- Covers a depth camera that looks down at a slant from under a robot's screen.
- Datum: the camera's optical centre, on the outer face of a flat 1.5 mm steel sheet. The camera sits behind the sheet.
- The sheet has a slot of 82 × 16 mm round the centre and two 3.4 mm holes, 52 mm to each side.
- The camera has M3 threads, 4 mm deep, behind those holes. The same screws should hold camera and cover. The robot's screws in metal threads are secured with medium thread locker.
- The flat face is 144 mm wide and runs 50 mm up the slope from the centre and more than 100 mm down it.
- It must pass the camera's light and keep out dust and fingers.
- 300 a year.

A flat cover in front of a lens needs even sheet, so it is cast acrylic, cut by laser. The cut edge comes out smooth, but the heat leaves stress in it, and alcohol in a cleaner can then craze it. So the covers are annealed after cutting, for two hours at 80 °C, and cooled slowly.

It is 1.5 mm thick. An M3 × 6 screw passes cover and steel, 3 mm together, and still has 3 mm in the camera's thread. Two screws therefore hold everything. Liquid thread locker can crack acrylic, so these two have a dry nylon patch on the thread instead.

The cover measures 122 × 41 mm with 4 mm corners. It overlaps the slot by 20 mm at each end, which takes in the screws, and by 2.5 mm at the lower edge. It reaches 30.5 mm up the slope, so the holes lie 10 mm off its middle line. They are 3.4 mm wide, so the screws do not press on the acrylic's edge.

The sheet is black. Whether the chosen grade passes enough of the camera's light has to be tested.

CAD program (build123d, mm):

```python
"""Camera window. The origin is the middle of its back, 10 mm up the slope from the camera's centre; y runs up the slope, and z outwards."""

from build123d import *

SIDES = (-1, 1)
SKIN = 1.5
CLEAR = {3: 3.4, 4: 4.5, 5: 5.5, 6: 6.6, 8: 9, 16: 17.5}  # clearance holes; tapped holes are drawn at the thread's size
WINDOW_S, WINDOW = 134, (122, 41)
CAMERA_S = 124
CAMERA_EARS = 104
CUT = Mode.SUBTRACT


def mirrored(at):
    """A place on the left side, and its twin on the right."""
    return [(s * at[0], *at[1:]) for s in SIDES]


def holes(spots, d):
    with Locations(*spots):
        Circle(d / 2, mode=CUT)


with BuildPart() as window:
    with BuildSketch():
        RectangleRounded(*WINDOW, 4)
        holes(mirrored((CAMERA_EARS / 2, CAMERA_S - WINDOW_S)), CLEAR[3])
    extrude(amount=SKIN)

result = window.part
```
